Needed: a mount that holds a servo motor beside a robot's carriage shelf and lets its belt be tightened. Take the motor's axis as datum, with x toward the driven pulley.

- The motor stands on top, shaft down: 60 mm square flange, 50 mm spigot 3 mm high, four 5.5 mm holes on a 70 mm circle at 45°. Its screws come from above, through the flange.
- The shelf's flat underside begins at x 34 and is level with the motor's flange face. It has two M5 threads at x 52, y ±12.
- Belt adjustment: 4 mm in all, along x.
- The motor weighs 0.9 kg. When the carriage hits its buffers it is stopped at up to 85 m/s². The belt drives with up to 40 N, besides its preload.
- Indoors, clean and dry, 300 a year.

Motor and shelf both sit on the same plane, so a flat plate under the two is enough. I mill it from 6 mm 6061 and anodise it. At 300 a year a casting would still need the same bore and faces.

The plate runs from x -32 to 62 and is 64 mm wide, which covers the motor's flange and laps 28 mm under the shelf. A 50.04 mm bore centres the spigot. The motor's screws enter M5 threads in the plate itself, so no nuts hang near the belt. Two slots, 5.5 mm wide with 4 mm of travel, lie along x for tensioning.

At the buffers the motor weighs on the plate with 0.9 × (85 + 9.8) = 85 N. At the shelf's screws, 52 mm away, that bends the 53 × 6 section left beside the slots to about 14 MPa. Thread length, not strength, asks for the 6 mm.

The part in OpenSCAD (millimetres):

```openscad
// Turn motor plate.

$fn = 96;
eps = 0.01;

FIT = 0.04;
CLEAR_5 = 5.5;

TURN_MOTOR_PCD = 70;
TURN_MOTOR_SPIGOT = 50;

MOTOR_PLATE_T = 6;
TENSION = 4;
TURN_SLOTS = [[52, -12], [52, 12]];
TURN_PLATE_X = [-32, 62];
TURN_PLATE_W = 64;

thickness = MOTOR_PLATE_T;
m = 5;

module panel(xs, ys, radius) {
    translate([xs[0] + radius, ys[0] + radius])
        offset(r = radius)
            square([xs[1] - xs[0] - 2 * radius, ys[1] - ys[0] - 2 * radius]);
}

module slots(points, width, travel) {
    for (p = points)
        translate(p)
            hull()
                for (side = [-1, 1])
                    translate([side * travel / 2, 0])
                        circle(d = width);
}

module motor_holes(pcd, d) {
    for (k = [0 : 3])
        rotate(45 + 90 * k)
            translate([pcd / 2, 0])
                circle(d = d);
}

difference() {
    linear_extrude(thickness)
        panel(TURN_PLATE_X, [-TURN_PLATE_W / 2, TURN_PLATE_W / 2], 6);

    translate([0, 0, -eps])
        linear_extrude(thickness + 2 * eps) {
            circle(d = TURN_MOTOR_SPIGOT + FIT);
            motor_holes(TURN_MOTOR_PCD, m);
            slots(TURN_SLOTS, CLEAR_5, TENSION);
        }
}
```
